Design the lower rear shell of a spray drone. It closes the frame behind the battery and carries two radio antennas.

Datum: the aircraft's centre on the lower deck's underside; x rearward, z up.

1. An upper shell meets it at z = 40. Its outline has corners at half widths of 114 at x = 132, 96 at 208 and 58 at 233, rounded to radii of 100, 30 and 20.
2. M3 nuts in the deck at (216, ±22).
3. Antennas hang at (217, ±48), each on a 6.35 mm threaded stud 9 mm long, with its nut inside. The deck is cut away above them.
4. A battery cage hangs from the deck, up to y = ±87. Its rear flange reaches x = 209.5, with screw heads down to z = -3.2.
5. The deck spreads wider than the shell ahead of x = 157.
6. The shell goes on from behind, after the cage.
7. Rain, sun and spray; 1,000 a year.

Since the shell must slide on from behind, its front is left open. It is a 2 mm ASA moulding, tough enough for outdoor use and transparent to radio. The walls lean in by 2° toward the bottom, so it leaves a two-plate mould.

The front edge slants from x = 142 at the rim to 164 at the bottom, which clears the wide part of the deck. A broad opening in the underside, ±89 mm and back to x = 204, lets the cage hang through.

Behind that, the floor drops to 12.5 mm below the deck. This clears the cage's flange and screw heads and leaves room for the antennas' studs and nuts. Two 6.5 mm holes take the studs.

The two fixing screws sit in tapered wells that rise from the floor to the deck. Each clamps a 2 mm seat directly against the deck, so tightening doesn't bend the floor.

The model, in FreeCAD:

```python
"""Tail. Here z is measured from the ground: the deck's underside, the brief's z = 0, is at BELLY = 242.5."""

import math
import FreeCAD as App
import Part
from FreeCAD import Vector

SIDES = (-1, 1)
CLEAR3 = 3.4


def pairs(*spots):
    """Each spot on the left and on the right."""
    return [(x, s * y) for x, y in spots for s in SIDES]


def oblong(x0, x1, y0, y1, r=0):
    return [(x0, y0, r), (x1, y0, r), (x1, y1, r), (x0, y1, r)]


ARM_Z = 266
FRAME_H = 47
BELLY = ARM_Z - FRAME_H / 2
WALL, SEAM = 2, 282.5
TAIL_PLAN = [(60, 100, 0), (94, 116, 4), (132, 114, 100), (208, 96, 30), (233, 58, 20)]  # x, half width, corner radius
TAIL_WELLS = pairs((216, 22))
ANTENNAS = pairs((217, 48))
TAIL_FLOOR = 230


def outline(points, inset=0, z=0):
    """A closed wire through corners (x, y) or (x, y, radius), moved inward by inset."""
    spots = [Vector(p[0], p[1], z) for p in points]
    hand = math.copysign(1, sum(a.cross(b).z for a, b in zip(spots, spots[1:] + spots[:1])))
    corners = []
    for k, (p, spot) in enumerate(zip(points, spots)):
        come, go = (spot - spots[k - 1]).normalize(), (spots[(k + 1) % len(spots)] - spot).normalize()
        turn = math.atan2(come.cross(go).z, come.dot(go))
        tip = spot + Vector(0, 0, hand).cross(come + go) * (inset / (1 + math.cos(turn)))
        r = max(p[2] - inset * math.copysign(1, turn * hand), 0.4) if len(p) > 2 and p[2] else 0
        run = r * math.tan(abs(turn) / 2)
        middle = tip + (go - come).normalize() * (r / math.cos(turn / 2) - r) if r else None
        corners.append((tip - come * run, middle, tip + go * run))
    edges = []
    for (a, middle, b), following in zip(corners, corners[1:] + corners[:1]):
        if middle is not None:
            edges.append(Part.Arc(a, middle, b).toShape())
        if (following[0] - b).Length > 1e-6:
            edges.append(Part.LineSegment(b, following[0]).toShape())
    return Part.Wire(edges)


def both(half):
    """A whole outline from its right half."""
    return [*half, *[(p[0], -p[1], *p[2:]) for p in reversed(half) if p[1]]]


def tangent(degrees):
    return math.tan(math.radians(degrees))


def prism(points, z0, z1, inset, draft):
    """An outline raised from z0 to z1; it narrows by draft on the way."""
    return Part.makeLoft([outline(points, inset, z0), outline(points, inset + abs(z1 - z0) * tangent(draft), z1)], True, True)


def across(points, inset=0, half=200):
    """A side outline (x, z) drawn through from -half to half."""
    face = Part.Face(outline(points, inset))
    face.rotate(Vector(0, 0, 0), Vector(1, 0, 0), 90)
    face.translate(Vector(0, -half, 0))
    return face.extrude(Vector(0, 2 * half, 0))


def rod(d, start, end, draft=0):
    """A round bar from one point to another; with draft it narrows on the way."""
    start, way = Vector(*start), Vector(*end) - Vector(*start)
    if draft:
        return Part.makeCone(d / 2, d / 2 - way.Length * tangent(draft), way.Length, start, way)
    return Part.makeCylinder(d / 2, way.Length, start, way)


def pins(d, z0, z1, spots, draft=0):
    return [rod(d, (x, y, z0), (x, y, z1), draft) for x, y in spots]


TAIL_SIDE = [(100, 310), (100, 238.5), (199, 238.5, 3), (201, TAIL_FLOOR, 3), (224, TAIL_FLOOR, 4), (240, 246), (240, 310)]
TAIL_LEAN = 2


def tail_form(inset=0):
    return prism(both(TAIL_PLAN), SEAM + bool(inset), 220, inset, TAIL_LEAN).common(across(TAIL_SIDE, inset))


def wells(spots, seat, mouth):
    """Screw wells that reach from a seat on a deck out to a shell's face: their cups, and the room for screw and driver."""
    way = math.copysign(1, mouth - seat)
    return pins(10.5, seat, mouth, spots, -1.5), pins(7, seat + way * WALL, mouth + way, spots, -1.5) + pins(CLEAR3, seat - way, seat + way * 3, spots)


TAIL_CUT = across([(50, SEAM + 2), (141, SEAM + 2), (165, 237), (50, 237)])
TAIL_OPENING = prism(oblong(100, 204, -89, 89, 3), 220, 243, -0.4, 1)

cups, bores = wells(TAIL_WELLS, BELLY, 220)
tail = tail_form()
tail = tail.cut(tail_form(WALL).cut(cups))
tail = tail.cut([TAIL_CUT, TAIL_OPENING, *bores])
tail = tail.cut(pins(6.5, TAIL_FLOOR, TAIL_FLOOR + WALL, ANTENNAS))  # SMA bulkheads

result = tail.removeSplitter()
Part.show(result)
```
